- Side member of the deck frame of a greenhouse cart. The frame measures 2,300 x 500 mm outside. Datum: its free end, and the underside of the deck sheet.
- Crossmembers butt against the inner face, flush on top: 20 wide and 40 high at 175, 600, 850, 1,100, 1,350, 1,600, 1,850 and 2,090 mm; one 50 mm square at 350.
- At each end it meets an end member of the same outside section in a flush corner.
- The axles stand at 350 and 1,970 mm. The wheels' tops are 68.5 mm below the datum, and their outer faces 32 mm inside the frame's outer face.
- Load: half of 1,000 kg, spread from 0 to 1,980 mm.
- Humid air and dripping water.
- 800 a year.

Between the axles the spread load bends this member with 738 N m at most, about 1,200 mm from the free end. I want depth for that, and little width beside the wheels.

Box tube 60 x 30 x 2 in S355 fits above and outside the wheels. Its section modulus is about 5,100 mm³, so the stress is 145 MPa against a yield of 355, and the sag about 6 mm. It is also deep enough for the 50 mm crossmember to weld fully onto its side.

Stock tube only needs sawing. Both ends are mitred at 45 degrees, so the piece is 2,300 long on its outer face and 2,240 on its inner one. The mitre closes the tube against the end member; a square cut would leave an open end to cap against water.

CAD program (CadQuery, mm):

```python
"""Long rail. The origin is the middle of the tube, 1,150 mm from the free end and 30 mm below the deck sheet; z points up, and the outer face looks to -y."""

import cadquery as cq

LENGTH = 2300
RAIL_W = 30
RAIL_H = 60
RAIL_WALL = 2
RAIL_R = 3.5


def box_tube(length, width, height, wall, radius):
    outer = cq.Workplane("XY").box(length, width, height).edges("|X").fillet(radius)
    inner = (
        cq.Workplane("XY")
        .box(length, width - 2 * wall, height - 2 * wall)
        .edges("|X")
        .fillet(radius - wall)
    )
    return outer.cut(inner)


stock = box_tube(LENGTH, RAIL_W, RAIL_H, RAIL_WALL, RAIL_R)
length = LENGTH - RAIL_W

# 45 degree mitres at the two ends, long side on the outer face
mitres = (
    cq.Workplane("XY")
    .polyline(
        [
            (-length / 2 - RAIL_W, -RAIL_W),
            (length / 2 + RAIL_W, -RAIL_W),
            (length / 2 - RAIL_W, RAIL_W),
            (-length / 2 + RAIL_W, RAIL_W),
        ]
    )
    .close()
    .extrude(RAIL_H, both=True)
)

result = stock.intersect(mitres)
```
